A folding drone arm swings on this part. Two fixed cheeks, each 9.525 mm thick with a 10 mm reamed hole, stand with their inner faces 76.7 mm apart. Between them turns the arm's root fitting, 76.2 mm wide, with a lined bush of 10 mm bore in the outer 5 mm of each side. The middle is hollow, and cables run through it.

In flight the hinge carries 5.1 kN, half at each cheek. The arm is folded by hand through 95° a few times a day. The part goes in from one side only, must not creep out under vibration, and has to come out in the field when an arm is exchanged. It is exposed to rain and foam. We use 240 a year.

Shear is harmless here: 2.56 kN on 78 mm² is 33 MPa. Bending decides. From the middle of a bush to the middle of its cheek is 7.5 mm, so the pin sees 19 N m, or about 200 MPa in a 10 mm section. It also rubs in the bushes. So it is 420 stainless, hardened and ground, which stands both the wear and the wet.

The shank is 9.97 mm across, a close running fit in 10 mm holes. A head of 15 × 2.5 mm stops it at the cheek where it goes in. The cheeks measure 95.75 mm over all; a groove for an E-clip begins 0.2 mm beyond that, 8 mm across at its bottom and 1.05 mm wide. The clip holds the pin endwise, carries no flight load and pulls off with pliers. The groove lies outside the cheek, so it does not weaken the loaded length. A 0.8 mm chamfer leads the tip through the bushes.

CAD program (CadQuery, mm):

```python
"""Pivot pin."""

import cadquery as cq

BAY_H = 76.2                        # width of the arm's root fitting
PIN_D = 10
CHEEK_T = 9.525
CHEEK_IN = BAY_H / 2 + 0.25
CHEEK_OUT = CHEEK_IN + CHEEK_T
PIN_HEAD, PIN_GROOVE = (15, 2.5), 8

PIN_L = 2 * CHEEK_OUT + 4
PIN_GROOVE_AT, PIN_GROOVE_W = 2 * CHEEK_OUT + 0.2, 1.05


def pivot_pin_section(stock=0.0):
    r, (head, high), groove = PIN_D / 2 - 0.015 + stock, PIN_HEAD, -PIN_GROOVE_AT
    return [(0, -PIN_L), (r - 0.8, -PIN_L), (r, 0.8 - PIN_L), (r, groove - PIN_GROOVE_W), (PIN_GROOVE / 2, groove - PIN_GROOVE_W), (PIN_GROOVE / 2, groove), (r, groove),
            (r, 0), (head / 2, 0), (head / 2, high - 0.5), (head / 2 - 0.5, high), (0, high)]


result = (
    cq.Workplane("XZ")
    .polyline(pivot_pin_section())
    .close()
    .revolve(360, (0, 0, 0), (0, 1, 0))
)
```
